Behind the left hip of a walking exoskeleton, two adjusting slides cross, and this cover keeps fingers and clothing out of them. The datum is the hip axis, at the hip drive's mounting face. A bar 32 × 12 mm, centred 145 mm up with its outer side on that face, slides through the cover's front and reaches 219 mm back. Two 2.9 mm screws point outward at 117 mm back, 22 mm above and below the bar's centre, from a face 3.5 mm outward. A 6 mm knob stud comes down at 159 mm back, its knob 221 mm up. Inward, the cover must slide over a fixed cover that spans 104 to 210 mm up and 129 to 220.5 mm back, and ends 31 mm inward at the narrowest setting and 92.5 mm at the widest; at the narrowest setting another 6 mm stud stands there, centred 138 mm back and 83 mm inward. Two 6 mm cables leave outward through a 20 × 11 mm grommet. It is wiped daily; 50 a year.

The fixed cover sets the inside. A box from 100 to 214 mm up and back to 225 mm, with 2.5 mm walls, clears it by 1.5 to 2 mm and also clears the bar's end. A rim that stopped 76 mm inward, 4 mm short of the stud at the narrowest setting, would be too short at the widest: a gap of 16.5 mm would open to the fixed cover and let a finger in. So everywhere behind 122 mm back the open rim runs on to 96 mm inward, and still laps the fixed cover by 3.5 mm. An 8 mm slot for that stud is cut into the top wall from this rim to 76 mm; what it leaves open at the widest setting admits no more than a fingertip. In front of 122 mm back the rim stays at 76 mm, because at the narrowest setting the wearer's back pad is only 5 mm from it.

The notch for the bar is 34 mm wide and runs out to the rim, so the cover goes on from outside with the slide in place. But inward of the bar the notch leaves a hole of 34 × 64 mm, and the rim is open for 22 mm in front of the fixed cover, so fingers and clothing still reach the slides. An angled ABS plate must close both, clipped in once the cover is on, and the exoskeleton is not to be worn without it. It is a piece of its own, asked of the fixed cover's designer: 60 mm along the notch from the rim, with grooved edges that slide on the notch's edges, and 18 mm back along the rim over the full 109 mm of inside height. From there it must run on 20 mm inward, between 122 and 125 mm back and just as high, because at the widest setting the 16.5 mm gap is open to the front too. Its two sprung tabs snap into 4 mm holes in this cover's top and bottom walls, 121 mm back and 66 mm inward. The fixed cover's own front is open above and below the beam inside it, by 34.5 and 10.5 mm, so a finger could still go in past the plate's inner end; the same designer is asked to close that front with two strips. Two 8 mm pillars come down from the outer wall to the screws. An 8 mm hole passes the knob's stud, and a slot takes the grommet. The outer edge is rounded 12 mm, because the wearer's arm swings past it.

Fifty a year do not pay for a mould. It is printed in ABS with the outer face down, so the hollow needs no support, and painted for wiping. The rounded edge does need support under its lowest 3.5 mm, where it overhangs by more than 45°, and is sanded there before painting.

The model, in FreeCAD, is of the cover alone, without the angled plate:

```python
"""Corner cover left."""

import FreeCAD as App
import Part
from FreeCAD import Vector

SCREW_LINE = 22
BAR_W = 32
BAR_T = 12
BAR_MID = -9.5
GROMMET = (20, 11)
SLIDE_Y = 145
DEPTH_STOP = 117
DEPTH_LOCK = 159
DEPTH_Z = -BAR_MID - BAR_T / 2
SHELL_WALL = 2.5
CORNER_OUTLINE, CORNER_Z, CORNER_GROMMET = [(-225, 100, 40), (-104.5, 100, 14), (-104.5, 214, 14), (-225, 214, 50)], (-96, 24), (-132, 184)
FRONT_RIM, WIDTH_LOCK, PLATE_CATCH = (-122, -76), -138, (-121, -66)  # x and z of the rim's step, x of the width knob's stud, x and z of the catches
PILOT = {2.2: 1.8, 2.9: 2.4}
UP = Vector(0, 0, 1)


def drill(spots, way, d, depth):
    return [Part.makeCylinder(d / 2, depth, Vector(*spot), way) for spot in spots]


def block(xs, ys, zs):
    return Part.makeBox(xs[1] - xs[0], ys[1] - ys[0], zs[1] - zs[0], Vector(xs[0], ys[0], zs[0]))


def outline(corners, z, inset=0):
    """A face at height z through square corners (x, y, radius), anticlockwise, drawn in by inset."""
    marks = []
    for before, here, after in zip(corners[-1:] + corners, corners, corners[1:] + corners[:1]):
        point, radius = Vector(here[0], here[1], z), here[2]
        a = (point - Vector(before[0], before[1], z)).normalize()
        b = (Vector(after[0], after[1], z) - point).normalize()
        centre = point + (b - a) * radius
        reach = radius - inset
        marks.append([centre - b * reach, centre + (a - b).normalize() * reach, centre + a * reach])
    edges = []
    for mark, following in zip(marks, marks[1:] + marks[:1]):
        edges.append(Part.Arc(*mark).toShape())
        if (mark[-1] - following[0]).Length > 1e-4:
            edges.append(Part.LineSegment(mark[-1], following[0]).toShape())
    return Part.Face(Part.Wire(edges))


def oblong(xs, ys, radius):
    return [(xs[0], ys[0], radius), (xs[1], ys[0], radius), (xs[1], ys[1], radius), (xs[0], ys[1], radius)]


def patch(x, y, width, height, radius, z):
    return outline(oblong((x - width / 2, x + width / 2), (y - height / 2, y + height / 2), radius), z)


def hull(corners, rim, crown, edge, inset=0):
    """The body of a cover: its outline rises from the rim to the crown, with a rounded top edge."""
    top = crown - inset
    body = outline(corners, rim, inset).extrude(UP * (top - rim))
    roof = [e for e in body.Edges if e.CenterOfMass.z > top - 0.01]
    return body.makeFillet(edge - inset, roof)


def make_corner_cover_right():
    pillars = [(-DEPTH_STOP, SLIDE_Y + y, DEPTH_Z) for y in (-SCREW_LINE, SCREW_LINE)]
    cover = hull(CORNER_OUTLINE, *CORNER_Z, 12)
    cover = cover.cut(hull(CORNER_OUTLINE, *CORNER_Z, 12, SHELL_WALL))
    cover = cover.multiFuse(drill(pillars, UP, 8, CORNER_Z[1] - DEPTH_Z - 1)).removeSplitter()
    cuts = drill(pillars, UP, PILOT[2.9], 9)
    cuts.append(block((-110, -100), (SLIDE_Y - BAR_W / 2 - 1, SLIDE_Y + BAR_W / 2 + 1), (CORNER_Z[0], 1)))  # the bar passes
    cuts.append(block((FRONT_RIM[0], -100), (99, 215), (CORNER_Z[0], FRONT_RIM[1])))  # clear of the back pad
    cuts.append(block((WIDTH_LOCK - 4, WIDTH_LOCK + 4), (210, 215), (CORNER_Z[0], FRONT_RIM[1])))  # the width knob's stud passes
    cuts += drill([(PLATE_CATCH[0], 220, PLATE_CATCH[1])], Vector(0, -1, 0), 4, 130)  # the closing plate snaps into top and bottom wall
    cuts += drill([(-DEPTH_LOCK, 220, -BAR_T / 2)], Vector(0, -1, 0), 8, 20)
    cuts.append(patch(*CORNER_GROMMET, *GROMMET, GROMMET[1] / 2, 15).extrude(UP * (CORNER_Z[1] - 15)))
    for tool in cuts:
        cover = cover.cut(tool)
    return cover.removeSplitter()


piece = make_corner_cover_right()

result = piece.mirror(Vector(0, 0, 0), Vector(1, 0, 0))
Part.show(result)
```
